In the cooling circuit of a benchtop centrifuge, liquid refrigerant at up to 20 bar must be throttled on its way from filter dryer to evaporator. Positions are in mm from the spindle axis (x forward, y right) and the bench (z). The dryer's outlet points up at x -125, y 320, with its mouth at z 160 and a 2.1 mm bore. The evaporator's inlet, a sleeve for a 2 mm tube, opens backward at x -42, y 230, z 150. A steel ring of 256 mm radius stands between them, and the only way through is a notch 12 mm wide at x -70, open from z 272 up to the ring's top at 298. Both joints must stay gas-tight. The restriction wanted is about 1.2 m of 1 mm bore, to be trimmed in cooling tests. Quantity: 2,000 a year.

The two ends are close together, but the restriction needs about 1.2 m of fine bore, so most of the length has to be wound up. I use copper tube, 2 mm outside with 0.5 mm walls. It brazes to both neighbours, and 20 bar stresses it to only 3.3 MPa, at the bore.

From 10 mm inside the dryer's outlet the tube rises to z 180, clear of the dryer, and winds eight turns of 16 mm radius at 3 mm pitch. Those turns hold 8 x 2π x 16 = 804 mm in a bundle 34 mm across. The straight runs and bends add about 400 mm.

It then climbs to z 278, passes through the notch, drops to the evaporator's level and enters the inlet from behind. All bends have an 8 mm radius, four times the tube's diameter, so the bore stays open. If the cooling tests ask for another length, the turns can change while both ends stay put.

The model, in build123d:

```python
"""Capillary."""

from build123d import *

Y = Vector(0, 1, 0)
Z = Vector(0, 0, 1)
CUT = Mode.SUBTRACT
BOWL_R = 225
BOWL_T = 1.21
TUBE_D, COIL_Z, COIL_PITCH, COIL_TURNS = 7.938, 150, 16, 4  # the evaporator's coil, in two halves of four turns each
COIL_R, COIL_TOP = BOWL_R + BOWL_T + TUBE_D / 2 + 0.05, COIL_Z + 2 * COIL_PITCH * COIL_TURNS
TAIL_L = 40
TAIL_X = 70
DRYER_AT = (-125, 320)


def tube(d, wall, *legs, mode=Mode.ADD):
    """Sweeps a tube along legs that follow on from each other; without a wall, a rod."""
    path = Wire([e for leg in legs for e in leg.edges()])
    with BuildSketch(Plane(path @ 0, z_dir=path % 0)) as ring:
        Circle(d / 2)
        if wall:
            Circle(d / 2 - wall, mode=CUT)
    sweep(ring.sketch.faces(), path, mode=mode)


def route(r, *points):
    with BuildLine() as path:
        FilletPolyline(*points, radius=r)
    return path.line


def coil(r, pitch, turns, start):
    """Clockwise half turns that start and end on the +y side."""
    return [Edge.make_helix(pitch, pitch / 2, r, lefthand=True).rotate(Axis.Z, 90 + 180 * i).translate(Z * pitch * i / 2 - Y * r + start)
            for i in range(2 * turns)]


CAPILLARY = (16, 3, 8)  # radius, pitch and turns of its coil
CAPILLARY_IN, CAPILLARY_TOP = [(*DRYER_AT, 150), (*DRYER_AT, 180), (-105, DRYER_AT[1], 180)], 180 + CAPILLARY[1] * CAPILLARY[2]
CAPILLARY_OUT = [(*CAPILLARY_IN[-1][:2], CAPILLARY_TOP), (-TAIL_X, DRYER_AT[1], CAPILLARY_TOP), (-TAIL_X, DRYER_AT[1], COIL_TOP),
                 (-TAIL_X, COIL_R, COIL_TOP), (-TAIL_X, COIL_R, COIL_Z), (10 - TAIL_L, COIL_R, COIL_Z)]

with BuildPart() as pipe:
    tube(2, 0.5, route(8, *CAPILLARY_IN), *coil(*CAPILLARY, CAPILLARY_IN[-1]), route(8, *CAPILLARY_OUT))

result = pipe.part
```
